- Axle of a planet gear, and the inner raceway of its needle bearing.
- Datum: the face of the carrier, z = 0. A plate faces it at z = 26.
- Carrier hole 9.98 mm, plate hole 10.01 mm, each 11.5 mm deep.
- The planet is 24 mm wide. Its bore is 23.31 mm, with 21 loose needles of 3 × 23.8 mm in it. They need 0.01 mm of play on diameter.
- A washer lies against each face: 10.2 mm bore, 28 mm outside, 0.91 mm thick.
- The plate must seat on the carrier's posts, never on the pin.
- Load: 3.9 kN across the middle, reversing; the gear turns at 1,600 rpm.
- Greased for life. Three per gearbox, 1,500 a year.

Needles run straight on this pin, so it is 100Cr6, hardened through and ground. Turning gives the stepped form.

The raceway is 23.31 - 6 - 0.01 = 17.3 mm. It is 24 mm long; with both washers that makes 25.82 mm in a 26 mm gap. The 0.18 mm left over lets the plate seat on its posts. The shoulders keep the washers in place.

The ends are 10 mm thick, tight in the carrier and a push fit in the plate. They are 11 mm long, so about 10 mm sits in each hole without touching the bottom. Half the load, 1.96 kN, acts about 6 mm from the shoulder. At the 9.7 mm undercut that bends the pin with about 130 MPa, low for this steel.

The undercuts give the grinding wheel its run-out. Raceway and ends are ground in one holding to keep them on one axis, and 1 mm chamfers lead the ends in. That holding is between centres, which plain ends can't take, so each end has a 60° centre hole with a 2 mm pilot and a 4.25 mm mouth. It is 4.5 mm deep and stops 5.2 mm short of the undercut, so the pin is no weaker there. The centres turn the pin by friction, since a dog would cover one of the ends.

The part in OpenSCAD (millimetres):

```openscad
// Planet pin. Here z = 0 is the raceway's end, which lies a washer's thickness, 0.91 mm, above the carrier's face.

$fn = 96;

EDGE = 0.5;  // chamfer on the raceway's edges
LEAD_IN = 1;  // chamfer on the pin's ends
UNDERCUT = 0.3;
SHORT_UNDERCUT_W = 1.3;
PLANET_W = 24;
RACE_D = 17.3;
RACE_L = PLANET_W;
PIN_D = 10;
PIN_END_L = 11;
// centre holes, for grinding
CENTRE_PILOT_D = 2;
CENTRE_MOUTH_D = 4.25;
CENTRE_DEPTH = 4.5;
CENTRE_ANGLE = 60;

eps = 0.01;

pin_r = PIN_D / 2;
race_r = RACE_D / 2;
floor_r = (PIN_D - UNDERCUT) / 2;
top = RACE_L + PIN_END_L;

// The turned outside, as (radius, z) points, with its chamfers and undercuts
PIN_OUTSIDE = [
    [0, -PIN_END_L],
    [pin_r - LEAD_IN, -PIN_END_L],
    [pin_r, -PIN_END_L + LEAD_IN],
    [pin_r, -SHORT_UNDERCUT_W],
    [floor_r, -SHORT_UNDERCUT_W],
    [floor_r, 0],
    [race_r - EDGE, 0],
    [race_r, EDGE],
    [race_r, RACE_L - EDGE],
    [race_r - EDGE, RACE_L],
    [floor_r, RACE_L],
    [floor_r, RACE_L + SHORT_UNDERCUT_W],
    [pin_r, RACE_L + SHORT_UNDERCUT_W],
    [pin_r, top - LEAD_IN],
    [pin_r - LEAD_IN, top],
    [0, top]
];

// A centre hole that goes down from z = 0
module centre_hole() {
    pilot_r = CENTRE_PILOT_D / 2;
    mouth_r = CENTRE_MOUTH_D / 2;
    sink = (mouth_r - pilot_r) / tan(CENTRE_ANGLE / 2);
    rotate_extrude()
        polygon([
            [0, -CENTRE_DEPTH],
            [pilot_r, -CENTRE_DEPTH],
            [pilot_r, -sink],
            [mouth_r, 0],
            [mouth_r, eps],
            [0, eps]
        ]);
}

module pin() {
    difference() {
        rotate_extrude() polygon(PIN_OUTSIDE);
        // Centre holes in both ends
        translate([0, 0, top]) centre_hole();
        translate([0, 0, -PIN_END_L]) rotate([180, 0, 0]) centre_hole();
    }
}

pin();
```
